- A battery pack has a spare outlet at its rear, live at up to 42 V. This part closes it to a 12 mm test finger until a second pack is plugged in, and must not get lost.
- Datum, mm: centre of the outlet's window on the panel's outer face; u toward the case's middle, v up.
- Window: 17.5 wide, 38 high. The plug needs all of it free.
- Motion: by hand along u, after two screws are slackened with a screwdriver.
- Those screws: M3, heads 5.6 across, in threads in the panel at (33.5, 12) and (57.5, -12).
- Other screw heads, 8 across, stand at (1, 27) and (1, -27).
- An earth bolt with washers 9 across stands at (102, 22).
- Nothing may stand more than 20 off the panel.
- Exposed metal should be earthed, 0.1 ohm at most.
- Indoors; 3,000 a year.

A flat plate that slides under the two screws needs no rails or spring. It is laser cut from 1 mm DC01, bent once and powder coated.

The plate is 42 mm high. It laps the window by 2 mm above and below and clears the neighbouring screw heads by 2 mm. Closed, it laps the window's outer edge by 2.25 mm. A travel of 21 mm takes it 1.25 mm clear of the other edge.

Two closed slots, 24.1 x 3.6 mm, guide it. Their ends stop on the screws, and the heads are wider than the slots, so the plate stays captive. The screws stand 24 mm apart along the slide; one straight above the other, they would let the plate swing. At one height the slots would run into each other.

The grip is a tab 30 mm wide that stands 8 mm off the panel. Its bend lies just outside the plate's edge, so no relief cuts are needed.

Under plain heads, the coat may insulate the plate from panel and screws, and the earth demand would be missed. So a toothed lock washer for M3, 6 mm across and 0.4 mm thick, lies under each of the two heads and cuts through the plate's coat. The panel's designer is asked to keep both M3 threads free of coat, as the path runs on through the screws. They are to be slackened by two turns, 1 mm, before the plate is moved, so that the teeth don't scrape it. The path from plate to earth bolt is still to be measured with the screws tight, at both ends of the travel; until then the earth demand isn't surely met.

The model, in FreeCAD:

```python
"""Shutter. Captive blanking plate over the spare outlet, with a finger grip.

The origin is the plate's middle, on the panel's outer face: u = 26, v = 0 when closed.
X runs against u, Y points down and Z off the panel.
"""

from math import isclose, sqrt

import FreeCAD as App
import Part
from FreeCAD import Vector

SHEET = 1.0
BEND_R = 1.0
CORNER_R = 3  # free corners that hands and leads meet
RELIEF = 2.5
SHUTTER_W = 74
SHUTTER_H = 42
SHUTTER_TRAVEL, SHUTTER_GRIP = 21, (30, 8)
SHUTTER_SLOTS = ((3, -12), (-21, 12))  # staggered along the slide, so that it can't cock
SHUTTER_SLOT = (SHUTTER_TRAVEL + 3.1, 3.6)  # its ends stop on the M3 screws, whose toothed washers cut the coat beside it


def slot(x, y, length, width, t=SHEET):
    """A cutter for a slot along X, centred at x, y."""
    r = width / 2
    h = length / 2 - r
    a, b = Vector(x - h, y - r, 0), Vector(x + h, y - r, 0)
    c, d = Vector(x + h, y + r, 0), Vector(x - h, y + r, 0)
    outline = Part.Wire([
        Part.LineSegment(a, b).toShape(),
        Part.Arc(b, Vector(x + h + r, y, 0), c).toShape(),
        Part.LineSegment(c, d).toShape(),
        Part.Arc(d, Vector(x - h - r, y, 0), a).toShape(),
    ])
    return Part.Face(outline).extrude(Vector(0, 0, t))


def folded(x, end, height, width, t=SHEET, r=BEND_R):
    """A flange that rises at x, bent from a sheet that runs to end."""
    y = -width / 2
    bend = Vector(x + t + r, y, t + r)
    diagonal = Vector(-1, 0, -1) / sqrt(2)
    outside = Vector(x, y, bend.z), Vector(bend.x, y, 0)
    inside = Vector(bend.x, y, t), Vector(x + t, y, bend.z)
    foot = Vector(end, y, 0), Vector(end, y, t)
    top = Vector(x + t, y, height), Vector(x, y, height)
    section = Part.Wire([
        Part.Arc(outside[0], bend + diagonal * (r + t), outside[1]).toShape(),
        Part.LineSegment(outside[1], foot[0]).toShape(),
        Part.LineSegment(foot[0], foot[1]).toShape(),
        Part.LineSegment(foot[1], inside[0]).toShape(),
        Part.Arc(inside[0], bend + diagonal * r, inside[1]).toShape(),
        Part.LineSegment(inside[1], top[0]).toShape(),
        Part.LineSegment(top[0], top[1]).toShape(),
        Part.LineSegment(top[1], outside[0]).toShape(),
    ])
    return Part.Face(section).extrude(Vector(0, width, 0))


def round_corners(piece, end, t=SHEET):
    """Round the free corners of the flange that ends at this height."""
    corners = [e for e in piece.Edges
               if isclose(e.Length, t, abs_tol=1e-6) and abs(e.CenterOfMass.z - end) < t / 4]
    return piece.makeFillet(CORNER_R, corners)


x = -SHUTTER_W / 2 - RELIEF
plate = Part.makeBox(SHUTTER_W, SHUTTER_H, SHEET, Vector(-SHUTTER_W / 2, -SHUTTER_H / 2, 0))
plate = plate.makeFillet(CORNER_R, [e for e in plate.Edges if e.BoundBox.ZLength > SHEET / 2])
for slot_x, slot_y in SHUTTER_SLOTS:
    plate = plate.cut(slot(slot_x, slot_y, *SHUTTER_SLOT))

grip = folded(x, -SHUTTER_W / 2, SHUTTER_GRIP[1], SHUTTER_GRIP[0])
grip = round_corners(grip, SHUTTER_GRIP[1])

result = plate.fuse(grip).removeSplitter()
Part.show(result)
```
